This piece sits in the side of a window cleaning robot and lets out the mist of a piezo mesh disc. Each robot has three, so 90,000 a year.

Datum: the centre of its seat on the side wall's outer face; "up" is away from the glass. The wall is 2.2 mm thick, leans 1.3 degrees inward going up, and has a 20.5 mm hole. The disc sits in a silicone ring, 20 mm across and 3 mm thick, with a 13 mm bore. Its centre lies 8.8 mm inside and 4 mm up, and it leans 12 degrees toward the glass. The ring has to be squeezed by 0.6 mm against a cap behind it.

The cap's two 2.2 mm screws stand at (10.3, -6.3) and (-10.3, 14.3), on faces 8.2 mm inside. A boss of the wall takes one more 2.2 mm screw, which runs upward 16.5 mm aside and 6.5 mm inside; its seat is 17.8 mm up. The head must not turn.

The mist needs a clear way out, the ring needs an even seat, and the head must keep its tilt. One ABS moulding does this without slides; the mould's halves shut in the throat.

The funnel narrows from about 19 mm at the mouth to a 7 mm throat, 7 mm inside. The throat sits 4 mm up, in front of the disc. Mist that leaves at 12 degrees drops only about 2 mm on its way out, so it passes well inside the mouth.

Behind the flange a 19.3 mm collar ends in a face cut at the same 12 degrees, and this face presses the ring. The space round the funnel is cored out, which avoids a thick lump and sink marks. The front follows the wall's lean, so it ends flush.

A lug beside the flange meets the wall's boss and clocks the head. Its screw slot is open at the back, so it forms in the draw. A small key does the same for the cap.

The part in CadQuery (millimetres):

```python
"""Spray horn.

The origin is the centre of the seat on the wall's outer face; seen from outside, x runs to the right and y up, and z points out of the wall.
"""

import math
import cadquery as cq

WALL = 2.2
DRAFT, FINE_DRAFT = 1, 0.6  # walls; ribs and bosses
LAND = 2.8
SMALL_BOSS_D, SMALL_PILOT, SMALL_CLEAR = 4.8, 1.7, 2.5  # for 2.2 screws
SHELL_DRAFT = 1.3
HORN_D = 20.3
HORN_MOUTH = 19
HORN_DEPTH = 7
THROAT_D = 7
THROAT_OFFSET = 4
HORN_FLANGE_D = 23
HORN_BACK = -3.8
PIEZO_D = 20
PIEZO_T = 3
PIEZO_SQUEEZE = 0.6
PIEZO_Z, SPRAY_TILT, CHAMBER_D = -8.8, 12, 15  # each disc leans toward the glass
SPRAY_CAP_Z = -13.5
CAP_SCREW_R = 14.6
CAP_EAR_Z = -8.2
CAP_EAR_T = 2
LUG_X, LUG_Y, LUG_Z, LUG_W = 16.5, 17.8, -6.5, 6.4  # a head's lug, which clocks it and is screwed to the shell


def slope(angle):
    return math.tan(math.radians(angle))


def turned(*profile):
    """A solid of revolution about z from (radius, z) corners."""
    return cq.Workplane("XZ").polyline(profile).close().revolve(360, (0, 0, 0), (0, 1, 0))


def post(d, root, tip, angle=FINE_DRAFT):
    """A drafted boss or core, d across at its tip."""
    return turned((0, root), (d / 2 + abs(tip - root) * slope(angle), root), (d / 2, tip), (0, tip))


def bore(d, mouth, floor, lead):
    """A cored hole: a lead-in at its mouth, then draft, and a straight land at its floor."""
    r = d / 2 + (floor - mouth - lead - LAND) * slope(FINE_DRAFT)
    return turned(
        (0, mouth), (r + lead, mouth), (r, mouth + lead), (d / 2, floor - LAND), (d / 2, floor), (0, floor)
    )


CAP_SCREWS = [(side * CAP_SCREW_R * math.sqrt(0.5), THROAT_OFFSET - side * CAP_SCREW_R * math.sqrt(0.5)) for side in (1, -1)]
KEY_AT = (-(HORN_FLANGE_D + PIEZO_D) / 4, THROAT_OFFSET)  # the horn's key, and the cap's notch for it and for the leads


def funnel(out):
    """The horn's hollow, grown outward."""
    return (
        cq.Workplane("XY", origin=(0, 0, 0.3))
        .circle(HORN_MOUTH / 2 + 0.25 + out)
        .workplane(offset=-HORN_DEPTH - 0.3)
        .center(0, THROAT_OFFSET)
        .circle(THROAT_D / 2 + out)
        .loft()
    )


wall = cq.Plane(origin=(0, 0, 0), xDir=(1, 0, 0), normal=(0, slope(SHELL_DRAFT), 1))

# flange, under the wall's inner face
flange = (
    cq.Workplane("XY", origin=(0, THROAT_OFFSET / 2, HORN_BACK))
    .slot2D(THROAT_OFFSET + HORN_FLANGE_D, HORN_FLANGE_D, 90)
    .extrude(WALL, taper=DRAFT)
)
ears = (
    cq.Workplane("XY", origin=(0, THROAT_OFFSET, HORN_BACK))
    .slot2D(2 * CAP_SCREW_R + SMALL_BOSS_D + 1, SMALL_BOSS_D + 1, -45)
    .extrude(WALL, taper=DRAFT)
)
arm = (
    cq.Workplane("XY", origin=(0, 0, HORN_BACK))
    .polyline([(5, 2), (LUG_X + LUG_W / 2, LUG_Y - 4), (LUG_X + LUG_W / 2, LUG_Y), (5, LUG_Y)])
    .close()
    .extrude(WALL, taper=DRAFT)
)
inside_wall = cq.Workplane(wall).workplane(offset=-WALL).rect(60, 60).extrude(10)
flange = flange.union(ears).union(arm).cut(inside_wall)

# plug in the wall, flush with its outer face
plug = (
    cq.Workplane("XY", origin=(0, 0, HORN_BACK))
    .circle(HORN_D / 2)
    .extrude(1 - HORN_BACK)
    .cut(cq.Workplane(wall).rect(60, 60).extrude(10))
)

# from the flange to the front of the disc's squeezed ring
tilt = math.radians(SPRAY_TILT)
piezo_seat = cq.Plane(origin=(0, THROAT_OFFSET, PIEZO_Z), xDir=(1, 0, 0), normal=(0, -math.sin(tilt), math.cos(tilt)))
piezo_stop = (
    post(PIEZO_D - 0.7, HORN_BACK, SPRAY_CAP_Z)
    .translate((0, THROAT_OFFSET, 0))
    .cut(cq.Workplane(piezo_seat).workplane(offset=(PIEZO_T - PIEZO_SQUEEZE) / 2).rect(60, 60).extrude(-20))
)

# cored out behind the funnel
chamber = post(CHAMBER_D, SPRAY_CAP_Z, HORN_BACK - 1.5).translate((0, THROAT_OFFSET, 0)).cut(funnel(1.7))

horn = flange.union(plug).union(piezo_stop).cut(chamber).cut(funnel(0))

for x, y in CAP_SCREWS:
    horn = horn.union(post(SMALL_BOSS_D, HORN_BACK, CAP_EAR_Z).translate((x, y, 0)))
    horn = horn.cut(bore(SMALL_PILOT, CAP_EAR_Z, CAP_EAR_Z + 5, 0.3).translate((x, y, 0)))

key = cq.Workplane("XY", origin=(*KEY_AT, HORN_BACK)).rect(2.2, 1.3).extrude(-2)

# lug, with a screw slot open at its tip
lug_tip = LUG_Z - 2.2
lug = (
    cq.Workplane("XY", origin=(LUG_X, LUG_Y - CAP_EAR_T / 2, HORN_BACK))
    .rect(LUG_W, CAP_EAR_T)
    .extrude(lug_tip - HORN_BACK, taper=FINE_DRAFT)
)
slot_top = LUG_Z + SMALL_CLEAR / 2
slot_half = SMALL_CLEAR / 2 + (slot_top - lug_tip) * slope(FINE_DRAFT)
screw_slot = (
    cq.Workplane("XZ", origin=(LUG_X, LUG_Y - CAP_EAR_T / 2, 0))
    .polyline([
        (-SMALL_CLEAR / 2, slot_top),
        (SMALL_CLEAR / 2, slot_top),
        (slot_half, lug_tip),
        (-slot_half, lug_tip),
    ])
    .close()
    .extrude(CAP_EAR_T, both=True)
)

result = horn.union(key).union(lug).cut(screw_slot)
```
